This is the vessel of a stirred laboratory flask: it holds 500 ml in plain view with 75 ml of foam room, keeps 100 ml at least 20 mm deep, and enters a 110 mm bath opening. Measured from the centre of the base, a vertical socket (48 mm outside, 43 mm bore) meets it on the axis at height 114, and three small sockets (17 mm outside, 13.4 mm bore) meet it as follows: two at radius 47.1, height 112.9, leaning outward 12 degrees, a quarter turn apart, each passing a straight 12 mm probe to within 20 mm of the floor; one upright at radius 60, height 112, opposite one of those. We need 2,000 a year, for acids, solvents, -70 to 180 C and 50 mbar inside, with 35 N along each socket and 15 N sideways on each small socket 43 mm beyond its joint.

Hot acid, cold baths and a visible charge call for clear borosilicate glass. At 2,000 a year a blow mould pays, and it wants a round form with an even wall, here 2.5 mm.

The body is a cone: a heel of 25 mm radius keeps 100 ml about 24 mm deep, and walls leaning 6 degrees reach a 100.7 mm shoulder, inside the bath opening. It holds about 595 ml to the throat's end.

The two leaning collars are drawn from the hot shoulder. Their 13.4 mm bores run straight on into the wall, so that a probe isn't stopped at the shoulder. The upright socket sits outside the body's 50 mm radius, so a tube is sealed on and bent up to it on a 26 mm radius. With 15 N acting 64 mm above its root, that 1.8 mm wall sees 15 x 64 / 296 = 3.2 MPa. Outside blends of 7 and 8 mm ease the seals.

The part in CadQuery (millimetres):

```python
"""Body."""

from math import radians, tan
import cadquery as cq

HEIGHT = 164
WALL = 2.5
HEEL_BLEND = 25  # leaves a flat of 36 to stand on
WALL_SLOPE = 6
SHOULDER_D, SHOULDER_Z, SHOULDER_SLOPE, SHOULDER_BLEND = 102, 101, 17, 8
THROAT_D, THROAT_BLEND = 48, 6
CENTRE = dict(mouth=45, ground=40, length=50, tube=THROAT_D, wall=WALL, waist=45.5, neck=48.5, bead=53, bead_h=10, rim=2.5)
SIDE = dict(mouth=14.5, ground=23, length=43, tube=17, wall=1.8, waist=16, neck=17, bead=20, bead_h=6, rim=1.5)
THROAT_Z = HEIGHT - CENTRE["length"]
MOUTH_Z = 155
COLLAR = dict(reach=56, lean=12, depth=50, seal=7, inner_seal=7)
ELBOW = dict(reach=60, lean=0, bend=26, arc=80, seal=8, inner_seal=10)
NECKS = [(0, COLLAR), (-90, COLLAR), (180, ELBOW)]  # a quarter turn apart as seen from above


def seat(turn, neck):
    """Where a side socket is fused on: z along the neck, x outward."""
    return (
        cq.Location((0, 0, 0), (0, 0, 1), turn)
        * cq.Location((neck["reach"], 0, MOUTH_Z), (0, 1, 0), neck["lean"])
        * cq.Location((0, 0, -SIDE["length"]))
    )


def body_profile(top=THROAT_Z, start_r=0):
    """The outside from the base to the throat, as (r, z, rounding)."""
    heel_r = SHOULDER_D / 2 - SHOULDER_Z * tan(radians(WALL_SLOPE))
    root_z = SHOULDER_Z + (SHOULDER_D - THROAT_D) / 2 * tan(radians(SHOULDER_SLOPE))
    return [(start_r, 0, 0), (heel_r, 0, HEEL_BLEND), (SHOULDER_D / 2, SHOULDER_Z, SHOULDER_BLEND),
            (THROAT_D / 2, root_z, THROAT_BLEND), (THROAT_D / 2, top, 0)]


def section(corners):
    """The upright outline through a list of rounded corners."""
    outline = cq.Wire.makePolygon([cq.Vector(r, 0, z) for r, z, _ in corners], close=True)
    for r, z, blend in corners:
        if blend:
            corner = min(outline.Vertices(), key=lambda v: (v.Center() - cq.Vector(r, 0, z)).Length)
            outline = outline.fillet2D(blend, [corner])
    return cq.Workplane("XZ").add(outline).toPending()


def blown_form(inside):
    """The body with its collars and elbow as a solid: its outside, or the room in it."""
    top, wall = (THROAT_Z + WALL, SIDE["wall"]) if inside else (THROAT_Z, 0)
    start_r = -WALL if inside else 0  # the inset brings this side back to the axis
    profile = section(body_profile(top, start_r) + [(start_r, top, 0)])
    if inside:
        profile = profile.offset2D(-WALL)
    form = profile.revolve(360, (0, 0, 0), (0, 1, 0))

    for turn, neck in NECKS:
        place = seat(turn, neck)
        centre = cq.Vector(*place.toTuple()[0])
        tube = cq.Workplane(cq.Plane(place)).circle(SIDE["tube"] / 2 - wall)
        if neck is ELBOW:
            stub = tube.revolve(neck["arc"], (-neck["bend"], 0, 0), (-neck["bend"], 1, 0))
        else:
            stub = tube.extrude(-neck["depth"])
        form = (
            form.union(stub)
            .edges("%BSPLINE")
            .filter(lambda e: (e.Center() - centre).Length < 40)  # the seam of this neck only
            .fillet(neck["inner_seal"] if inside else neck["seal"])
        )
    return form


result = blown_form(inside=False).cut(blown_form(inside=True))
```
